Two ball bearings slide onto a fixed 25 mm shaft and carry a belt pulley; this piece closes the shaft's end and keeps their inner rings from creeping. The outer bearing's inner ring is 25 mm in the bore and 32 across its face, and the outer ring, which turns with the pulley, begins just beyond. The shaft ends 0.3 mm below the ring's face and has a central M5 thread, 10 deep. Sideways thrust from the belt stays under 100 N. The pulley runs in dry, linty air, and 40 machines a year need one each.

Clamping the inner rings without touching the turning one decides the diameter: 30 mm lies fully on the 25 to 32 mm face and stays 1 mm inside its edge. Because the shaft ends 0.3 mm short, the screw's force goes into the rings and not into the shaft.

It is a plain disc, turned and parted from free-cutting steel bar. The seat is faced in a second chucking, so that it presses evenly, and the piece is blackened.

One countersunk M5 screw centres the disc and leaves nothing standing out. The cone is about 3 mm deep, so a thickness of 4.5 mm leaves 1.5 mm of full metal beneath it. The outer edge has a 0.5 mm chamfer.

CAD program (CadQuery, mm):

```python
"""Idler retainer."""

import cadquery as cq

CLEARANCE = {3: 3.4, 4: 4.5, 5: 5.5, 6: 6.6, 8: 9.0}
CONE_HEAD = 2.24  # ISO 10642: head across, in diameters
CONE_SUNK = 0.2  # countersunk heads lie this far under the face
LEAD_IN = 0.5
IDLER_RETAINER = (30, 4.5)


def retainer(d, t):
    size = 5
    return (
        cq.Workplane("XY")
        .circle(d / 2)
        .extrude(t)
        .faces(">Z")
        .edges()
        .chamfer(LEAD_IN)
        .faces(">Z")
        .workplane(origin=(0, 0, t))
        .cskHole(CLEARANCE[size], CONE_HEAD * size + 2 * CONE_SUNK, 90)
    )


result = retainer(*IDLER_RETAINER)
```
